This plate closes the top of a six-rotor drone's frame and ties its six arm roots together. Measured from its centre, with arms every 60° from the +X axis, each root offers four M5 threads at radii of 172 and 206 mm, 17 mm either side of the arm's line. Posts with M4 threads stand at (±36, 130) and on a 135 mm radius at 30, 150, 210, 270 and 330°. The roots are already located below, so their upper threads scatter by a few tenths. At full thrust each root pushes inward with 1.8 kN. Four rubber mounts with 7 mm necks sit at (±38, ±72). Plugs beneath must be reached about 118 mm out on each arm's line, and leads rise at x = ±62, between y = −26 and 30. A cover's wall stands 216 mm out at each arm. We need 100 a year, for outdoor use.

The plate works in its own plane, so a flat sheet suits it. I rout it from 3 mm phenolic laminate, which is half as dense as aluminium and does not conduct above live plugs.

The outline is a six-pointed star. Its tips end at 214 mm, 2 mm inside the cover, and leave 8 mm from the outer screw centres to the edge. Across the inner pair of screws, 1,800 N acts on about 47 × 3 mm: 13 MPa.

The root holes are 5.8 mm, giving each M5 screw 0.4 mm of room all round. The screws therefore carry the push by clamping friction, not by bearing on the holes. Post holes are 4.5 mm.

A central hatch of 150 × 110 mm passes the leads and leaves 13.5 mm of plate beside the mount holes. Six slots, 50 × 36 mm, open over the arm plugs. All corners have a 4 mm radius.

The model, in build123d:

```python
"""Upper plate."""

import math
from build123d import *

CUT = Mode.SUBTRACT
CLEAR = {2: 2.4, 3: 3.4, 4: 4.5, 5: 5.5}
ARMS = [0, 60, 120, 180, 240, 300]
PLATE_T = 3
PLATE_CORNER = 4
STAR = [(214, 24), (165, 30)]  # one tip of the upper plate
HATCH = (150, 110, 25)
STANDOFF_R, TAIL_STANDOFF = 135, (36, 130)  # the main leads pass between the two at the tail
FOLD_R = 264
COLLARS = [-92, -58]
ROOT_HOLE_Y = 17
ROOT_TOP_HOLE = 5.8
MOUNT_NECK = 7
TRAY_MOUNTS = (76, 144)


def turned(x, y, angle):
    c, s = math.cos(math.radians(angle)), math.sin(math.radians(angle))
    return x * c - y * s, x * s + y * c


def corners(w, h, y=0):
    return [(a * w / 2, y + b * h / 2) for a in (-1, 1) for b in (-1, 1)]


def fourfold(quarter):
    """A quarter outline, given from +Y round to +X, mirrored into the whole, anticlockwise."""
    half = quarter + [(x, -y) for x, y in quarter[::-1]]
    return (half + [(-x, y) for x, y in half[::-1]])[::-1]


def root_holes():
    return [(x, s * ROOT_HOLE_Y) for x in COLLARS for s in (-1, 1)]


ROOT_SCREWS = [turned(FOLD_R + x, y, angle) for angle in ARMS for x, y in root_holes()]
STANDOFFS = [(s * TAIL_STANDOFF[0], TAIL_STANDOFF[1]) for s in (-1, 1)] + [turned(STANDOFF_R, 0, 150 + 60 * k) for k in range(5)]
TRAY_HOLES = corners(*TRAY_MOUNTS)


def holes(d, spots):
    with Locations(*spots):
        Circle(d / 2, mode=CUT)


tip = [(x, -y) for x, y in STAR[::-1]] + STAR
with BuildPart() as plate:
    with BuildSketch() as flat:
        Polygon(*[turned(x, y, angle) for angle in ARMS for x, y in tip], align=None)
        Polygon(*fourfold([(HATCH[0] / 2 - HATCH[2], HATCH[1] / 2), (HATCH[0] / 2, HATCH[1] / 2 - HATCH[2])]), align=None, mode=CUT)
        fillet(flat.vertices(), PLATE_CORNER)
        holes(ROOT_TOP_HOLE, ROOT_SCREWS)
        holes(CLEAR[4], STANDOFFS)
        holes(MOUNT_NECK, TRAY_HOLES)
        with PolarLocations(118, 6):
            SlotOverall(50, 36, rotation=90, mode=CUT)  # the plugs are reached through these
    extrude(amount=PLATE_T)

result = plate.part
```
